At each end of two linear rails a rubber buffer has to catch a 68 kg gantry moving at 500 mm/s. Your part holds that buffer.

Datum: the rail's end face, and the ground seat on which the rail lies. The seat is the top of a steel tube, 40 mm wide and flat over the middle 29 mm, with 5.5 mm of wall left, and it runs 40 mm past the rail. It has M5 threads 12 mm past the rail's end, 9 mm to either side of the centreline.

The buffer is 20 mm across with a 6 mm long M6 stud. Its back must lie in the plane of the rail's end, and its axis 47 mm above the seat, so that it passes over the guide blocks, which reach up to 30 mm. Reckon with 1.5 kN along the rail. Lint settles here. Four per machine: 480 a year.

A force of 1.5 kN at a height of 47 mm tries to tip the part off its seat, so I make it a solid block: 30 mm along the rail, 36 mm wide and 55 mm high. It stays within the tube's 40 mm in both directions, and overhangs the flat by about 3 mm on each side.

Two M5 screws go down through 5.5 mm holes. The block would tip about its far edge, 18 mm from them, so they share 1500 x 47 / 18 = 3.9 kN, or about 2 kN each, which M5 screws carry easily.

The buffer's stud goes into a blind M6 thread, 8 mm deep, in the face at the rail's end. It passes between the two screw holes.

Aluminium 6061-T6 is strong enough and quick to drill this deep. The block is sawn from flat bar, drilled and tapped in a jig, and anodised. No face needs milling.

CAD program (build123d, mm):

```python
"""Gantry stop."""

from build123d import *

X = Vector(1, 0, 0)
Z = Vector(0, 0, 1)
BOTH = (1, -1)  # right, left
COARSE = {3: 0.5, 4: 0.7, 5: 0.8, 6: 1, 8: 1.25, 12: 1.75, 16: 2}
CLEAR = {3: 3.4, 4: 4.5, 5: 5.5, 6: 6.6, 8: 9, 12: 13.5, 16: 17.5}
STOP_W = 36
STOP_SCREWS = (12, 9)
GANTRY_STOP = (30, 55)
GANTRY_BUFFER_Z = 47


def on(at, z_dir, x_dir=None):
    return Location(Plane(Vector(at), x_dir=x_dir, z_dir=z_dir))


def block(x0, x1, y0, y1, z0, z1, mode=Mode.ADD):
    with Locations(((x0 + x1) / 2, (y0 + y1) / 2, (z0 + z1) / 2)):
        Box(abs(x1 - x0), abs(y1 - y0), abs(z1 - z0), mode=mode)


def rods(d, points, along, length, mode=Mode.ADD):
    with Locations(*[on(p, along) for p in points]):
        Cylinder(d / 2, length, align=(Align.CENTER, Align.CENTER, Align.MIN), mode=mode)


def holes(d, points, along, depth):
    rods(d, points, along, depth, Mode.SUBTRACT)


def blind_tapped(d, points, along, depth):
    """A thread of that depth, the tap drill three pitches deeper, and the drill's point."""
    core, drilled = d - COARSE[d], depth + 3 * COARSE[d]
    holes(d, points, along, depth)
    holes(core, points, along, drilled)
    with Locations(*[on(Vector(p) + Vector(along) * drilled, along) for p in points]):
        Cone(core / 2, 0, 0.3 * core, align=(Align.CENTER, Align.CENTER, Align.MIN), mode=Mode.SUBTRACT)


def stop_block(size, buffer_z):
    w, h = size
    block(0, w, -STOP_W / 2, STOP_W / 2, 0, h)
    holes(CLEAR[5], [(STOP_SCREWS[0], s * STOP_SCREWS[1], 0) for s in BOTH], Z, h)
    blind_tapped(6, [(0, 0, buffer_z)], X, 8)


with BuildPart() as stop:
    stop_block(GANTRY_STOP, GANTRY_BUFFER_Z)

result = stop.part
```
